Line and neutral in a 10 A, 250 V mains plug each use one of these pins, 1,000,000 a year in all. The pin must stand 12 mm proud of the floor of the plug's recess as a 2 × 4 mm blade that slides between sprung leaves; behind that floor come 1.5 mm of soft PVC and then a rigid plastic plate 3 mm thick, moulded round the pin, which has to hold it against 50 N either way. Behind the plate it connects to a stranded copper core of 0.82 mm², as much copper as a solid 1.02 mm wire, within 10 mm of length, and nothing on it may exceed 5 mm across, to keep clear of the neighbouring pole.

Brass conducts well and can be cold-headed, which wastes almost no metal: 3.2 mm wire has a section of 8.0 mm², just that of the 2 × 4 mm blade. Nickel plating protects the sliding faces.

The tip is bevelled by 0.5 mm a side over 1.2 mm, so a 1 mm edge meets the leaves and parts them gradually. A round collar, 4.8 mm across and 1 mm thick, sits at mid-depth of the plate. A 50 N pull bears on 18.1 − 8 = 10 mm² of it, or 5 MPa.

Behind it a 2.6 mm lug runs 6 mm past the plate. Its 1.4 mm bore, 4 mm deep, admits the bared core easily. Dies then close the last 3 mm to a hexagon 2.27 mm across flats, which squeezes the copper to 0.95 mm, 13 % less section. There is no undercut, so the heading tools can release it.

The model, in FreeCAD:

```python
"""Power pin. Flat pin with a bevelled tip, drawn with its lug already crimped.

y = 0 is the mouth of the plug's recess and y = 17 its floor; the tip points to -Y.
"""

from math import cos, pi, sin, sqrt

import FreeCAD as App
import Part
from FreeCAD import Vector

PIN_T = 2
PIN_W = 4
PIN_L = 12
RECESS_L = 17
SKIN = 1.5  # soft PVC between the recess's floor and the plate
CRIMP_D = 0.95
TIP_L, TIP_BEVEL = 1.2, 0.5
COLLAR_D, COLLAR_T, LUG_D, LUG_BORE, LUG_L, BORE_L, CRIMP_L = 4.8, 1, 2.6, 1.4, 6, 4, 3
CARRIER_T = 3
CRIMP_AF = sqrt(pi * (LUG_D**2 - LUG_BORE**2 + CRIMP_D**2) / sqrt(12))  # the hexagon holds the lug's brass and the squeezed copper
CARRIER_Y = RECESS_L + SKIN
COLLAR_Y = CARRIER_Y + (CARRIER_T - COLLAR_T) / 2
LUG_Y = CARRIER_Y + CARRIER_T
LUG_END = LUG_Y + LUG_L


def rod(d, y1, y2):
    """A cylinder of diameter d along the pin's axis, from y1 to y2."""
    return Part.makeCylinder(d / 2, y2 - y1, Vector(0, y1, 0), Vector(0, 1, 0))


length = PIN_L
crimped = True

tip, crimp_l = RECESS_L - length, CRIMP_L if crimped else 0
bevel_y = tip + TIP_L
x, z = PIN_T / 2, PIN_W / 2
blade = Part.makeBox(PIN_T, COLLAR_Y - bevel_y, PIN_W, Vector(-x, bevel_y, -z))
bevel = Part.makeWedge(
    -x + TIP_BEVEL, tip, -z + TIP_BEVEL, -z, -x,
    x - TIP_BEVEL, bevel_y, z - TIP_BEVEL, z, x,
)
collar = rod(COLLAR_D, COLLAR_Y, COLLAR_Y + COLLAR_T)
lug = rod(LUG_D, COLLAR_Y, LUG_END - crimp_l)
pin = blade.multiFuse([bevel, collar, lug])
pin = pin.cut(rod(LUG_BORE, LUG_END - BORE_L, LUG_END))
if crimped:
    r = CRIMP_AF / 2 / cos(pi / 6)
    corners = [
        Vector(r * cos(i * pi / 3), LUG_END - CRIMP_L, r * sin(i * pi / 3)) for i in range(6)
    ]
    hexagon = Part.Face(Part.makePolygon(corners + corners[:1]))
    crimp = hexagon.extrude(Vector(0, CRIMP_L, 0))
    pin = pin.fuse(crimp.cut(rod(CRIMP_D, LUG_END - CRIMP_L, LUG_END)))

result = pin.removeSplitter()
Part.show(result)
```
